- Links a hand lever to the sliding stem of a claw, inside a long tube of 22.4 mm bore.
- Datum: the lever's pin, a 4 mm shoulder rivet. The rod sits in a slot 3 mm wide there.
- The stem's rear face is 1,171.5 mm ahead. It is tapped M4, 0.1 mm over size (pitch diameter 3.65 to 3.76), 8.5 mm deep.
- Near the stem the rod passes a 5 mm hole and a spring of 4.8 mm bore; both go on over its front end.
- Load: always tension, from 12 N up to 252 N. It must stretch less than 0.5 mm.
- The rear end moves back up to 21 mm and sinks about 6 mm.
- Damp air, no upkeep.
- 50,000 a year.

Since the load is only ever a pull, plain wire will do: S355, 3.6 mm, straightened and zinc plated. At 252 N it stretches 252 x 1,184 / (10.2 x 210,000) = 0.14 mm.

The wire size follows from the thread. Rolling needs a blank near the pitch diameter, and 3.6 mm is the next stock wire above that of M4. The thread therefore comes out slightly large, which the oversize tapping accepts. It is 10 mm long, and 7 mm of it goes into the stem.

The rear end is flattened to 1.4 x 7.1 mm and pierced 4.1 mm for the pin, so no separate eye is needed. The metal left beside the hole is the weakest place: 252 N / 4.3 mm² = 59 MPa. The eye has 0.8 mm of play a side in the slot and turns on the pin as the rod's end sinks.

The part in FreeCAD (millimetres):

```python
"""Pull rod, along z from its rear end; the pin, the brief's datum, is at z = 5.5.

POLE_START and the places ending in _X run along the tube from the lever's pivot, 16.5 mm behind that pin.
"""

import FreeCAD as App
import Part
from FreeCAD import Vector

POLE_START = 24
POLE_L = 1170
RIVET_D = 4
ROD_PIN_X = 16.5
YOKE_DEPTH = 30
YOKE_X = POLE_START + POLE_L - YOKE_DEPTH
STEM_Z = 24  # its rear face, from the mouth of the yoke
STEM_X = YOKE_X + STEM_Z
THREAD_D = 4
THREAD_L = 10
THREAD_IN = 7
ROD_D, EYE_L, EYE_END, EYE_HOLE = 3.6, 16, 5.5, RIVET_D + 0.1  # the stock wire next above the pitch diameter of M4
ROD_START = ROD_PIN_X - EYE_END
ROD_L = STEM_X + THREAD_IN - ROD_START

thick, wide = 0.4 * ROD_D, 1.96 * ROD_D  # the hammered eye
eye = Part.makeBox(thick, wide, EYE_L, Vector(-thick / 2, -wide / 2, 0))
neck_rect = Part.makePolygon([
    Vector(-thick / 2, -wide / 2, EYE_L),
    Vector(thick / 2, -wide / 2, EYE_L),
    Vector(thick / 2, wide / 2, EYE_L),
    Vector(-thick / 2, wide / 2, EYE_L),
    Vector(-thick / 2, -wide / 2, EYE_L),
])
shank_start = Vector(0, 0, EYE_L + 1.2 * ROD_D)
neck_circle = Part.Wire(Part.makeCircle(ROD_D / 2, shank_start))
neck = Part.makeLoft([neck_rect, neck_circle], True, False)
shank = Part.makeCylinder(ROD_D / 2, ROD_L - EYE_L - 1.2 * ROD_D, shank_start)
thread = Part.makeCylinder(THREAD_D / 2, THREAD_L, Vector(0, 0, ROD_L - THREAD_L))  # rolled M4
eye_hole = Part.makeCylinder(EYE_HOLE / 2, 2 * thick, Vector(-thick, 0, EYE_END), Vector(1, 0, 0))

result = eye.fuse(neck).fuse(shank).fuse(thread).cut(eye_hole).removeSplitter()
Part.show(result)
```
